- Job: lift a quarter of an 18 g toy quadcopter. Turns anticlockwise seen from above.
- Datum: the flat top of the motor housing.
- Motor shaft: plain steel, 0.8 mm diameter, its tip only 1.0 mm above the datum.
- Housing hole round the shaft: 3.4 mm diameter. The motor's fixed bearing tube ends 4.0 mm below the datum.
- Next rotor: same size, axis 36 mm away; the discs must not touch.
- Height available above the datum: 9.5 mm.
- Duty: about 4.8 g of lift at 30,000 rpm for 0.2 mN m; up to 37,600 rpm.
- Strikes walls and furniture. The owner changes it by hand, without tools.
- The moulder cannot reliably fill long blades under 0.7 mm thick in the middle.
- 400,000 a year.

With discs 36 mm apart, a 34 mm propeller leaves 2 mm between tips. It is injection moulded in PP, which bends in a strike where a stiffer plastic would sooner snap.

The shaft shows only 1 mm above the housing, too little to hold on. The hub therefore has a slim skirt that goes 2.8 mm down into the housing hole, with at least 0.3 mm of clearance all round. That gives about 3.4 mm of grip. The bore is 0.9 mm with three flats set for a 0.7 mm shaft, so only the flats are crushed and the propeller still pulls off by hand. A cone at its mouth finds the shaft.

Two blades twist from about 30 degrees near the hub to 12 at the tip and are widest, 4.8 mm, at 10 mm radius. They are 0.85 mm thick measured upright, which leaves at least 0.73 mm square to the free blade. The edges thin to 0.22 mm. Thicker roots blend them into the hub.

The part in build123d (millimetres):

```python
"""Propeller CCW. Its z = 0 lies 1.9 above the datum, on the shaft's axis.
MOTOR_Z, MOTOR_TOP and ROTOR_Z are heights above the craft's feet, where the datum is at 25.5; MOTOR_TOP is the top of the motor's can, inside the housing."""

import functools
import math
from build123d import *

MOTOR_L = 12
SHAFT_D = 0.8
SHAFT_L = 5.5
MOTOR_Z = 9
MOTOR_TOP = MOTOR_Z + MOTOR_L
ROTOR_Z = 27.4
BLADE = [(1, 2.3, 32), (3, 3.3, 29), (5, 4.0, 25), (7.5, 4.6, 21), (10, 4.8, 18), (12.5, 4.45, 16), (14.5, 3.65, 14), (15.9, 2.75, 13), (16.65, 1.8, 12), (17, 0.9, 12)]
BLADE_ROOT = [(1.1, 2.1, 32, 2), (1.7, 2.2, 31, 1.15), (2.5, 2.3, 30, 0.6)]  # radius, chord in plan and blade angle, as in BLADE, and an upright thickness, for the blend into the hub
CAMBER = 0.04
BLADE_T, BLADE_EDGE = 0.85, 0.22  # the thinnest section that fills in PP, with fine edges
HUB_R, HUB_TOP, HUB_BOTTOM = 1.6, 2.6, -4.7
HUB_BORE, HUB_GRIP = 0.9, 0.1  # a clear bore with three flats that the shaft crushes


def blade_line(row, lift=0.0, edge=0.0, beyond=0.0):
    """A blade's camber line at one radius, from trailing to leading edge: raised by lift in the middle and by edge at the ends, or carried on beyond them."""
    radius, chord, angle = row
    reach = chord / 2 + beyond
    height = lambda y: y * math.tan(math.radians(angle)) + edge + (CAMBER * chord + lift - edge) * (1 - (2 * y / chord) ** 2)
    first, middle, last = (Vector(radius, y, height(y)) for y in (-reach, 0, reach))
    return Edge.make_bezier(first, 2 * middle - (first + last) / 2, last)


def blade_section(row, thickness=BLADE_T):
    back, face = (blade_line(row, side * thickness / 2, side * BLADE_EDGE / 2) for side in (1, -1))
    return Face(Wire([back, Edge.make_line(back @ 1, face @ 1), face, Edge.make_line(face @ 0, back @ 0)]))


@functools.cache
def make_propeller_ccw():
    shaft_tip = MOTOR_TOP + SHAFT_L - ROTOR_Z
    with BuildPart() as propeller:
        blade = loft([blade_section(row) for row in BLADE])
        root = loft([blade_section(row, thickness) for *row, thickness in BLADE_ROOT])
        add([blade.rotate(Axis.Z, 180), root.rotate(Axis.Z, 180)])
        with BuildSketch(Plane.XZ.rotated((0, 0, 90))):
            with BuildLine():
                Polyline((0, HUB_TOP), (0, HUB_BOTTOM + 1), (HUB_BORE / 2 + 0.1, HUB_BOTTOM), (HUB_R - 0.35, HUB_BOTTOM), (HUB_R - 0.22, -1.8), (HUB_R, -1.2), (HUB_R, HUB_TOP - HUB_R))
                CenterArc((0, HUB_TOP - HUB_R), HUB_R, 0, 90)
            make_face()
        revolve(axis=Axis.Z)
        with BuildSketch(Plane.XY.offset(HUB_BOTTOM)):
            Circle(HUB_BORE / 2)
            RegularPolygon((SHAFT_D - HUB_GRIP) / 2, 3, major_radius=False, mode=Mode.INTERSECT)
        extrude(amount=shaft_tip - HUB_BOTTOM, mode=Mode.SUBTRACT)
    return propeller.part


result = make_propeller_ccw()
```
